Two AA cells lie side by side in a plastic holder, and at one end this part joins them in series.

- Cell axes: 14.6 mm apart, square to a flat plastic end wall.
- On the first axis a brass eyelet is riveted through the wall: 2.6 mm body, 4.8 mm flange, with 0.5 mm under the flange for this part. The first cell's plus pip touches that flange.
- On the second axis the part must press on the flat minus end of the other cell. With the longest cell in, 3.5 mm is left between wall and cell.
- Contact force: 3 N or more, and it must follow shorter cells.
- Current: 0.25 A running, 0.75 A when a motor starts. The voltage lost here should stay near 0.1 V.
- Indoor use, cells changed by children.
- 100,000 a year.

One piece of wire can be both link and spring, which saves a joint. It is 0.5 mm spring steel, coiled on an automatic machine and nickel plated so that the contact stays clean.

The 0.5 mm under the flange sets the wire. It starts as an eye, 2.7 mm inside, that fits round the eyelet's body and is trapped when that is riveted. A straight run crosses to the second axis and flows into a cone.

A cone suits the 3.5 mm gap. Its radius falls from 4.6 to 2.3 mm over 4.5 turns, 0.51 mm a turn, so each coil drops inside the next and the spring can go nearly flat. A cylinder of as many turns, with the flat ones at both ends, would be solid at about 3 mm and leave little to spare. Free, it stands about 15 mm high. It starts at some 0.38 N/mm, but from about 2.5 N the wide coils lie down on the wall one after another and it stiffens: in the 3.5 mm gap it presses with nearly 6 N, and on a cell 1 mm shorter with about 5 N.

About 150 mm of wire has 0.14 ohm, which costs 0.1 V at 0.75 A. The last turn keeps one radius and a low pitch: free, it still rises 1.3 mm, and the cell presses most of that out.

CAD program (FreeCAD, mm):

```python
"""Bridge contact spring."""

import math
import FreeCAD as App
import Part
from FreeCAD import Vector

BAY_D = 14.6
SPRING_WIRE, EYE_R = 0.5, 1.6  # nickel plated carbon steel: 0.14 ohm in this spring
BRIDGE_CONE = (4.6, 2.3, 4.5, 3.1)


def polar(r, degrees):
    return r * math.cos(math.radians(degrees)), r * math.sin(math.radians(degrees))


def cone(base, tip, turns, pitch):
    """Quarter turns that narrow from base to tip, and a closing turn: (radius, pitch) each."""
    count = round(4 * turns)
    return [(round(base + (tip - base) * k / count, 2), pitch) for k in range(count)] + [(tip, 2.5 * SPRING_WIRE)] * 3 + [(tip, 0)]


BRIDGE_SLOPE = math.degrees(math.asin((BRIDGE_CONE[0] - EYE_R) / BAY_D))
BRIDGE_SPRING = (-BRIDGE_SLOPE, [(EYE_R, 0)] * 3 + [polar(BAY_D, BRIDGE_SLOPE)[0]] + [(BRIDGE_CONE[0], 0)] * 2 + cone(*BRIDGE_CONE))


def arc_point(at, heading, leaving, r):
    """Where an arc of radius r from at has turned from heading to leaving."""
    return at + (heading + leaving) * (r * math.tan(heading.getAngle(leaving) / 2))


def spring_path(angle, steps):
    """The wire's centre line: it starts half a wire above z = 0 and coils counter-clockwise about +z, in arcs that run smoothly into each other."""
    at, heading, path = Vector(*polar(EYE_R, angle), SPRING_WIRE / 2), Vector(*polar(1, angle + 90), 0), []
    for step in steps:
        if isinstance(step, tuple):
            (r, pitch), angle = step, angle + 90
            leaving = Vector(*polar(8 * r, angle + 90), pitch).normalize()
            halfway = (heading + leaving).normalize()
            end = arc_point(at, heading, leaving, r)
            path.append(Part.Arc(at, arc_point(at, heading, halfway, r), end).toShape())
            heading = leaving
        else:
            end = at + heading * step
            path.append(Part.LineSegment(at, end).toShape())
        at = end
    return path


def wound(angle, steps):
    path = spring_path(angle, steps)
    start = path[0].FirstParameter
    section = Part.Circle(path[0].valueAt(start), path[0].tangentAt(start), SPRING_WIRE / 2)
    return Part.Wire(path).makePipeShell([Part.Wire([section.toShape()])], True, False)


result = wound(*BRIDGE_SPRING)
Part.show(result)
```
